This part closes the drive end of a servo motor and carries the motor on its machine. Datum: the mounting face, z toward the motor.

- Machine: 130 square pad, 110 H7 bore, four M8 on a 145 circle at 45°, heads on the motor's side.
- Bearing: outer ring 62 × 16, z 7 to 23.
- Bearing cover: 88 across, z −3 to 4, with a 61.96 spigot that enters the bearing seat and meets the ring at z 7; four M4 on a 76 circle at 45°. It must stand 0.2 off this part to clamp the ring; a 1.5 O-ring seals it.
- Stator frame: face at z 17, 127 across, corners relieved to 82 wide, register 116.03, four M5 threads on a 136 circle at 30°. A 1.5 O-ring in the frame's mouth seals on this part's face, round the spigot. Screw heads stay below the mounting face.
- Coil ends from z 16 at radius 51 to 55, sloping back to z 18 at radius 39; resin from z 20.5 beyond; rotor at z 26.

Loads: 1,730 N radial and 490 N thrust at the bearing, 42 N m. 100 °C, IP67. 30,000 a year.

The part must centre bearing, pilot and frame on one axis and stay watertight. I make it in A356, gravity die-cast: the plate is 12 mm thick at the M8 lugs, and a pressure casting tends to be porous in so thick a section. Pilot, bearing seat and spigot are turned.

The spigot is 116.00, which leaves 0.03 in the register. The bearing seat is 62.02, with a 2 mm lip behind the ring to take thrust. The cover's seat lies at z 4.2, which gives the 0.2 gap.

The M5 heads sit in edge notches with their floor at z 8; head and spring washer take 6.6, so they stay 1.4 under the face. The M4 holes are blind, in bosses that end at z 16, so no thread opens into the motor. The back is hollowed for the coil ends, with eight low ribs from boss to rim. Four lugs without a screw are cored out to even the walls.

The part in CadQuery (millimetres):

```python
"""Front flange."""

import math
import cadquery as cq

POURED_STOCK = 1.1
DRAFT, CORE_DRAFT = 1, 2
LEAD_IN = 0.5
EDGE_BREAK = 0.4  # round the turned faces that a hand meets
SPIGOT, SPIGOT_PLAY = 3, 0.03
REBATE_W = 2.1
PITCH = {2: 0.4, 2.5: 0.45, 3: 0.5, 4: 0.7, 5: 0.8}
CLEARANCE = {2: 2.4, 2.5: 2.9, 3: 3.4, 4: 4.5, 5: 5.5}
DRILL_POINT, TAP_RUN_OUT = 140, 2  # degrees; pitches of drilled hole under a thread
FLANGE_W, FLANGE_T, FLANGE_CORNER_D, FLANGE_CORNER_R, COLLAR_T = 130, 12, 165, 6, 5
PILOT_D, PILOT_H = 109.98, 3  # 110 h7
MOUNT_PCD, MOUNT_D = 145, 9  # for M8
TIE_PCD = 136
TIE_ANGLE = 30
TIE_M = 5
NOTCH_W, NOTCH_DEEP = 14, 8
COVER_D, COVER_GAP, COVER_BACK_Z = 88, 0.5, 4
COVER_NIP, COVER_REBATE_DEEP = 0.2, 1.0  # the cover stands off the flange, so that its screws clamp even the narrowest bearing (16 -0.12)
COVER_SEAT_Z = COVER_BACK_Z + COVER_NIP
COVER_PCD = 76
COVER_M = 4
COVER_THREAD = 8.5
FLANGE_HOLLOW_D, FLANGE_WEB_Z, FLANGE_BOSS_D, FLANGE_STUD_Z, LIP_D, LIP_T = 111.6, 8.5, 70, 16, 55, 2
RIB_T, BOSS_D, LUG_CORE_D, LUG_CORE_AT = 3, 9, 8.5, (32.7, 56.7)
FRAME_W = 127
FRAME_FLAT = 82
RELIEF_R = 11
EDGE_R = 1
FRONT_REGISTER_D = 116
FRAME_Z = FLANGE_T + COLLAR_T
FRONT_SWELL = 0.03
FRONT_BEARING, FRONT_BEARING_Z = (30, 62, 16), 7  # 6206
SEAT_PLAY = 0.02


def polar(radius, angle):
    return radius * math.cos(math.radians(angle)), radius * math.sin(math.radians(angle))


def four(pcd, angle):
    return [polar(pcd / 2, angle + 90 * k) for k in range(4)]


def lean(height, angle):
    return height * math.tan(math.radians(angle))


def quartered(points):
    """One quarter of an outline, repeated all round."""
    turns = (lambda x, y: (x, y), lambda x, y: (-y, x), lambda x, y: (-x, -y), lambda x, y: (y, -x))
    return [(*turn(*p[:2]), *p[2:]) for turn in turns for p in points]


def corner(before, point, after):
    """Where a rounded corner begins, its middle, and where it ends."""
    tip = cq.Vector(*point[:2])
    back, on = (cq.Vector(*before[:2]) - tip).normalized(), (cq.Vector(*after[:2]) - tip).normalized()
    half, radius = back.getAngle(on) / 2, point[2]
    return (
        tip + back * (radius / math.tan(half)),
        tip + (back + on).normalized() * (radius / math.sin(half) - radius),
        tip + on * (radius / math.tan(half)),
    )


def outline(plane, points):
    """A closed wire through the points, with its corners rounded."""
    wire = plane
    for k, point in enumerate(points):
        rounded = len(point) == 3
        arc = corner(points[k - 1], point, points[(k + 1) % len(points)]) if rounded else [cq.Vector(*point)]
        wire = wire.lineTo(arc[0].x, arc[0].y) if k else wire.moveTo(arc[0].x, arc[0].y)
        if rounded:
            wire = wire.threePointArc((arc[1].x, arc[1].y), (arc[2].x, arc[2].y))
    return wire.close()


def spun(contour):
    """A contour of (radius, z), revolved about z."""
    return outline(cq.Workplane("XZ"), contour).revolve(360, (0, 0, 0), (0, 1, 0))


def placed(solid, points):
    """The solid, repeated at each of the points."""
    return cq.Workplane("XY").pushPoints(points).eachpoint(lambda loc: solid.moved(loc))


def drafted_disc(d, z0, z1, angle):
    """A disc at z0, drawn to z1 and narrowing by the angle."""
    height = abs(z1 - z0)
    return cq.Solid.makeCone(
        d / 2, d / 2 - lean(height, angle), height, cq.Vector(0, 0, z0), cq.Vector(0, 0, math.copysign(1, z1 - z0))
    )


def cylinder(d, z0, z1):
    return cq.Workplane("XY", origin=(0, 0, z0)).circle(d / 2).extrude(z1 - z0)


def drilled_depth(m, thread):
    return thread + TAP_RUN_OUT * PITCH[m]


def tapped_hole(m, thread, z):
    """A blind tapped hole from z up."""
    core, deep = (m - PITCH[m]) / 2, drilled_depth(m, thread)
    return spun([
        (0, z), (m / 2, z), (m / 2, z + thread), (core, z + thread),
        (core, z + deep), (0, z + deep + lean(core, 90 - DRILL_POINT / 2)),
    ])


MOUNT_HOLES, TIE_HOLES, COVER_HOLES = four(MOUNT_PCD, 45), four(TIE_PCD, TIE_ANGLE), four(COVER_PCD, 45)
LUG_CORES = quartered([LUG_CORE_AT])  # the lugs without a screw are cored out
HALF, FLAT = FRAME_W / 2, FRAME_FLAT / 2
CORNER = [(HALF, FLAT, EDGE_R), (FLAT, FLAT, RELIEF_R), (FLAT, HALF, EDGE_R)]  # relieved for the mounting bolts
RECESS_R = COVER_D / 2 + COVER_GAP
FRONT_SEAT_R = (FRONT_BEARING[1] + SEAT_PLAY) / 2
FRONT_SPIGOT_R = (FRONT_REGISTER_D + FRONT_SWELL - SPIGOT_PLAY) / 2
LIP_Z = FRONT_BEARING_Z + FRONT_BEARING[2]
REBATE_Z = COVER_SEAT_Z + COVER_REBATE_DEEP
FLANGE_FACE = [
    (FLANGE_CORNER_D / 2 + 1, 0),
    (PILOT_D / 2, 0),
    (PILOT_D / 2, LEAD_IN - PILOT_H),
    (PILOT_D / 2 - LEAD_IN, -PILOT_H),
]
FLANGE_BORE = [
    (RECESS_R + 0.3, -PILOT_H),
    (RECESS_R, 0.3 - PILOT_H),
    (RECESS_R, COVER_SEAT_Z),
    # O-ring seat and lead-in
    (FRONT_SEAT_R + REBATE_W, COVER_SEAT_Z),
    (FRONT_SEAT_R + REBATE_W, REBATE_Z),
    (FRONT_SEAT_R + 0.3, REBATE_Z),
    (FRONT_SEAT_R, REBATE_Z + 0.3),
    (FRONT_SEAT_R, LIP_Z),
]
FLANGE_BACK = [
    (FRONT_SPIGOT_R - LEAD_IN, FRAME_Z + SPIGOT),
    (FRONT_SPIGOT_R, FRAME_Z + SPIGOT - LEAD_IN),
    (FRONT_SPIGOT_R, FRAME_Z),
    (FLANGE_CORNER_D / 2 + 1, FRAME_Z),
]


def flange_hollow():
    """The room in the flange's back, between the bearing boss and the spigot."""
    wall, boss, top = FLANGE_HOLLOW_D / 2, FLANGE_BOSS_D / 2, LIP_Z + LIP_T
    room = spun([
        (boss, top),
        (boss + 0.6, FLANGE_WEB_Z, 1.5),
        (RECESS_R + 4, FLANGE_WEB_Z, 1.5),
        (RECESS_R + 4.4, 2.5, 1.5),
        (wall - 0.7, 2.5, 1.5),
        (wall, FRAME_Z + SPIGOT),
        (wall, top),
    ])
    ribs = (
        cq.Workplane("XY")
        .polarArray((wall + boss) / 2, 0, 360, 8)
        .rect(wall - boss + 4, RIB_T + 1)
        .extrude(FLANGE_T + 1, taper=CORE_DRAFT)
    )
    studs = placed(drafted_disc(BOSS_D + 0.6, FLANGE_WEB_Z - 1, FLANGE_STUD_Z, CORE_DRAFT), COVER_HOLES)
    return room.cut(ribs).cut(studs)


def notch():
    """A slot with a round end about the first tie screw, open toward +x."""
    (x, y), r = TIE_HOLES[0], NOTCH_W / 2
    return (
        cq.Workplane("XY", origin=(0, 0, -POURED_STOCK))
        .moveTo(x, y + r)
        .threePointArc((x - r, y), (x, y - r))
        .lineTo(x + 12, y - r)
        .lineTo(x + 12, y + r)
        .close()
        .extrude(NOTCH_DEEP + POURED_STOCK, taper=CORE_DRAFT)
    )


def flange_casting():
    back, front, top = FRAME_Z + POURED_STOCK, -PILOT_H - POURED_STOCK, LIP_Z + LIP_T
    plate = (
        cq.Sketch()
        .rect(FLANGE_W, FLANGE_W)
        .circle(FLANGE_CORNER_D / 2, mode="i")
        .vertices()
        .fillet(FLANGE_CORNER_R)
    )
    casting = (
        cq.Workplane(cq.Plane(origin=(0, 0, FLANGE_T), xDir=(1, 0, 0), normal=(0, 0, -1)))
        .placeSketch(plate)
        .extrude(FLANGE_T + POURED_STOCK, taper=DRAFT)
    )
    frame = outline(cq.Workplane("XY", origin=(0, 0, FLANGE_T)), quartered(CORNER)).extrude(back - FLANGE_T, taper=1.5)
    casting = (
        casting.union(frame)
        .union(cylinder(PILOT_D + 2 * POURED_STOCK, front, FLANGE_T))
        .union(cylinder(FRONT_REGISTER_D + 2 * POURED_STOCK, FLANGE_T, FRAME_Z + SPIGOT))
        .union(cylinder(FLANGE_BOSS_D + 2, FLANGE_T, top))
        .cut(flange_hollow())
    )
    lip = LIP_Z - POURED_STOCK
    casting = casting.cut(spun([(0, lip), (LIP_D / 2 + 0.15, lip), (LIP_D / 2, top), (0, top)]))
    for k in range(4):
        casting = casting.cut(notch().rotate((0, 0, 0), (0, 0, 1), 90 * k))
    return casting.cut(placed(drafted_disc(LUG_CORE_D, back, 4, 3), LUG_CORES))


rim, front, back = FLANGE_CORNER_D / 2 + 1, -PILOT_H - 2, FRAME_Z + SPIGOT
through = cq.Workplane("XY", origin=(0, 0, front))
flange = (
    flange_casting()
    .cut(spun([(0, front), (rim, front), *FLANGE_FACE, *FLANGE_BORE, (0, LIP_Z)]))
    .cut(spun([*FLANGE_BACK, (rim, back)]))
    .cut(through.pushPoints(MOUNT_HOLES).circle(MOUNT_D / 2).extrude(back - front))
    .cut(through.pushPoints(TIE_HOLES).circle(CLEARANCE[TIE_M] / 2).extrude(back - front))
    .cut(placed(tapped_hole(COVER_M, COVER_THREAD, COVER_SEAT_Z).val(), COVER_HOLES))
)
flange = (
    flange.edges()
    .filter(lambda edge: abs(edge.Center().z) < 0.01 and edge.startPoint().Length > PILOT_D / 2 + 1)
    .chamfer(EDGE_BREAK)  # rim, notches and mounting holes
)

result = flange
```
